Please design the upright that joins a monitor's swivel to its lift. Heights are from the desk, x and y from the swivel axis, y to the rear.

- Below: a 68 mm disc with its top at 11.7 mm, and four M5 screws coming up at (±17, ±17). The swivel's stud rises to 25.5 mm on the axis; round it are a 24 mm washer, which lies on the disc, and an M8 lock nut, 13 mm across flats, with its top at 25.1 mm. The upright turns in a 73.6 mm hole in the base's cover, whose top is at 15 mm.
- Front: the lift's channel lies on a flat face at y = 44, with M5 screws at x = ±21, heights 198 and 258.
- Rear: a cover, with M3 screws at x = ±25, heights 78 and 236, seated at y = 56. Its 6.2 mm boss at x = 0, height 166, comes through to the front face and takes a screw from the lift's shell.
- A 4 mm lock pin passes through at x = 16, height 249, with a 1.5 mm O-ring round it at the front face.
- Plugs up to 40 x 25 mm must pass through below the lift.

The head's weight bends it with 4 N m. Allow for a push of 12 N at 515 mm on top of that. It is in full view in an office; 100,000 a year.

The upright must sweep from a collar round the swivel back to a flat face 44 mm behind it, and take threads on three sides. Die-cast aluminium A380 gives this in one piece; it is then drilled, tapped and painted.

It is an open-backed shell, about 70 mm wide and 12 mm deep, with 3 mm walls. Just above the cable slot, at 150 mm, the moment is 4 + 12 x 0.365 = 8.4 N m. Face and side walls have an inertia of about 2070 mm⁴, with the rear edge 9.3 mm from the neutral line, so the stress is about 38 MPa. The alloy yields near 160.

The slot is 31 x 75 mm with a rim, and ribs lead from it round the 40 mm sweep to the collar. The 72 mm collar is 28 mm high at the axis, over the stud's 25.5.

The rear M3 holes are 8.5 mm deep and don't break through the front. The pin's bore has a 6.5 mm seat for the O-ring.

CAD program (CadQuery, mm):

```python
"""Column."""

from math import cos, radians, sin, tan

import cadquery as cq

DRAFT = 1
WALL = 2.2
LIFT = 130
HEAD_H = 343
HEIGHT = 515
FOOT_H = 3.5
BASE_T = 2.5
GLIDE_T = 3.2
DISC_Z = FOOT_H + BASE_T + GLIDE_T
COLLAR_Z = DISC_Z + BASE_T
COLLAR_D, COLLAR_TOP, COLLAR_SLOPE, SWEEP_R, COLUMN_EDGE = 72, 28, 5, 40, 1.2
COLUMN_Y, COLUMN_D, SLOT_W, SLOT_L, SLOT_Z = 44, 12, 31, 75, 106
COLUMN_TOP, CAST_WALL, CAST_RIB, CAST_BOSS = 270, 3, 5.5, 10
COLLAR_SCREWS = [(x, y) for x in (-17, 17) for y in (-17, 17)]
CHANNEL_SCREWS = [(x, z) for x in (-21, 21) for z in (198, 258)]
NECK_SCREWS = [(x, z) for x in (-25, 25) for z in (78, 236)]
HEAD_Z = HEIGHT - HEAD_H / 2
TRACK_Z = HEAD_Z - LIFT / 2
CARRIAGE_T = 3
CARRIAGE_L = 75
TOWER_SCREWS = [(0, -112.5), (0, 112.5)]
WEB_TOP = CARRIAGE_L / 2 - 1.5 * CARRIAGE_T
PIN_D = 4
PIN_AT = (16, WEB_TOP - LIFT / 2 + PIN_D / 2 + 0.5)  # x, and height from the middle of the lift's channel
CORD_SEAT = (6.5, 1.9)
STUD_L = 22
BASE = cq.Plane((0, 0, COLLAR_Z), (1, 0, 0), (0, 0, 1))
FORWARD = cq.Plane((0, COLUMN_Y + COLUMN_D, 0), (1, 0, 0), (0, -1, 0))
BACKWARD = cq.Plane((0, COLUMN_Y, 0), (-1, 0, 0), (0, 1, 0))


def pad(size, z0, z1, angle):
    """An extrusion from z0 to z1 that narrows by its draft angle; size is a diameter, or width, height and corner radius."""
    length = abs(z1 - z0)
    base = cq.Workplane(cq.Plane((0, 0, z0), (1, 0, 0), (0, 0, 1 if z1 > z0 else -1)))
    if isinstance(size, tuple):
        width, height, radius = size
        profile = cq.Sketch().rect(width, height).vertices().fillet(radius)
        return base.placeSketch(profile).extrude(length, taper=angle)
    if not angle:
        return base.circle(size / 2).extrude(length)
    end = size / 2 - length * tan(radians(angle))
    return cq.Workplane(obj=cq.Solid.makeCone(size / 2, end, length, cq.Vector(0, 0, z0), base.plane.zDir))


def placed(tool, plane, places):
    """The tool, repeated at places on a plane."""
    shape = tool.val()
    return cq.Workplane(plane).pushPoints(places).eachpoint(lambda loc: shape.moved(loc), True)


def inset(size, by):
    return size[0] - 2 * by, size[1] - 2 * by, size[2] - by


def pin_bore():
    front = cq.Plane((0, COLUMN_Y, 0), (1, 0, 0), (0, -1, 0))
    places = [(PIN_AT[0], TRACK_Z + PIN_AT[1])]
    seat = placed(pad(CORD_SEAT[0], 0, -CORD_SEAT[1], 2), front, places)
    return seat.union(placed(pad(PIN_D + 0.8, 0, -CAST_WALL, 2), front, places))


def behind(depth):
    """All that lies more than depth behind the column's swept face."""
    y, rise = COLUMN_Y + depth, tan(radians(COLLAR_SLOPE))
    z = COLLAR_TOP - depth / cos(radians(COLLAR_SLOPE))
    return (
        cq.Workplane("YZ")
        .polyline([(-COLLAR_D, z - COLLAR_D * rise), (-COLLAR_D, -50), (100, -50), (100, HEIGHT), (y, HEIGHT), (y, z + y * rise)])
        .close()
        .extrude(COLLAR_D, both=True)
        .edges(cq.selectors.NearestToPointSelector((0, y, z + y * rise)))
        .fillet(SWEEP_R + depth)
    )


def cable_slot():
    return placed(pad((SLOT_W, SLOT_L, SLOT_W / 2 - 0.1), -1, COLUMN_D + WALL, 2), BACKWARD, [(0, SLOT_Z)])


def make_pocket():
    size = (COLLAR_D - 2 - 2 * CAST_WALL, COLUMN_TOP - 2 * CAST_WALL, 3)
    pocket = (
        placed(pad(size, COLUMN_D, -COLUMN_Y / 2, 2), BACKWARD, [(0, COLUMN_TOP / 2)])
        .intersect(behind(CAST_WALL))
        .cut(pad(COLLAR_D, 0, COLUMN_TOP, 0))
    )
    rim = pad(inset((SLOT_W, SLOT_L, SLOT_W / 2 - 0.1), -3), 0, COLUMN_D, 2)
    pocket = pocket.cut(placed(rim, BACKWARD, [(0, SLOT_Z)]))
    # Two ribs carry the slot's rim round the sweep to the collar
    rib = pad((CAST_RIB, 60, 1.5), -COLUMN_Y / 2, COLUMN_D, 1.5)
    pocket = pocket.cut(placed(rib, BACKWARD, [(x * (SLOT_W - 3) / 2, SLOT_Z - 58) for x in (-1, 1)]))
    rib = pad((COLLAR_D, CAST_WALL, 1), 0, COLUMN_D - 1, 2)
    pocket = pocket.cut(placed(rib, BACKWARD, [(0, z) for x, z in CHANNEL_SCREWS + NECK_SCREWS if x > 0]))
    for places, d in ((CHANNEL_SCREWS, CAST_BOSS + 1), (NECK_SCREWS, 8)):
        pocket = pocket.cut(placed(pad(d, 0, COLUMN_D, 2), BACKWARD, places))
    return pocket.edges().filter(lambda e: e.positionAt(0.5).y <= COLUMN_Y + COLUMN_D - 1.5).fillet(0.8)


def make_hollow():
    rib = pad((10, CAST_WALL + 1, 1.5), COLLAR_TOP + 8, COLLAR_Z + 1, 2).val()
    ribs = (
        cq.Workplane("XY")
        .polarArray(COLLAR_D / 2 - 6, 45, 360, 4)
        .eachpoint(lambda loc: rib.moved(loc), True)
    )
    return (
        pad(COLLAR_D - 6, COLLAR_Z, SLOT_Z / 2, 2)
        .intersect(behind(CAST_WALL))
        .union(pad(13.5, COLLAR_Z, FOOT_H + STUD_L + 0.5, 2))
        .cut(placed(pad(CAST_BOSS + 1.5, COLLAR_TOP + 4, COLLAR_Z, 2), "XY", COLLAR_SCREWS))
        .cut(ribs)
    )


def column_casting():
    radius, side = COLLAR_D / 2, radians(DRAFT)
    x, y = radius * cos(side), radius * sin(side)
    back_x, back_y = x - COLLAR_D * sin(side), y + COLLAR_D * cos(side)
    column = (
        cq.Workplane(BASE)
        .moveTo(-x, y)
        .threePointArc((0, -radius), (x, y))
        .lineTo(back_x, back_y)
        .lineTo(-back_x, back_y)
        .close()
        .extrude(COLUMN_TOP)
        .intersect(behind(0))
    )
    nose = cq.Vertex.makeVertex(0, -radius, COLLAR_TOP)
    column = column.edges().sort(lambda e: e.distance(nose)).first().fillet(COLUMN_EDGE)
    above = (
        cq.Workplane(cq.Plane((0, COLUMN_Y, COLUMN_TOP), (1, 0, 0), (0, tan(radians(2)), 1)))
        .rect(2 * COLLAR_D, 2 * COLLAR_D)
        .extrude(COLLAR_D)
    )
    column = (
        column.cut(above)
        .cut(behind(COLUMN_D).cut(pad(COLLAR_D, 0, COLUMN_TOP, 0)))
        .cut(make_pocket())
        .cut(make_hollow())
        .cut(cable_slot())
        .cut(pin_bore())
        .cut(placed(pad(9, CAST_WALL, 0, 3), BACKWARD, [(0, TRACK_Z + TOWER_SCREWS[0][1])]))
        .cut(placed(pad(3.8, COLUMN_D, 2, 2), BACKWARD, CHANNEL_SCREWS))
    )
    for x, y in COLLAR_SCREWS:
        column = column.cut(placed(pad(3.8, 0, 12.5 if y > 0 else 10, 1.5), BASE, [(x, y)]))
    return column


TAPPED = [  # the column's threads: plane, places, size, pitch, depth of thread and of drill
    (BASE, COLLAR_SCREWS, 5, 0.8, 9.5, 11),
    (BACKWARD, CHANNEL_SCREWS, 5, 0.8, COLUMN_D + 2, COLUMN_D + 4),
    (FORWARD, NECK_SCREWS, 3, 0.5, 7, 8.5)]

column = column_casting()
for plane, places, d, pitch, thread, depth in TAPPED:
    column = column.cut(placed(pad(d - pitch, 0, depth, 0), plane, places))
    column = column.cut(placed(pad(d, 0, thread, 0), plane, places))

result = column
```
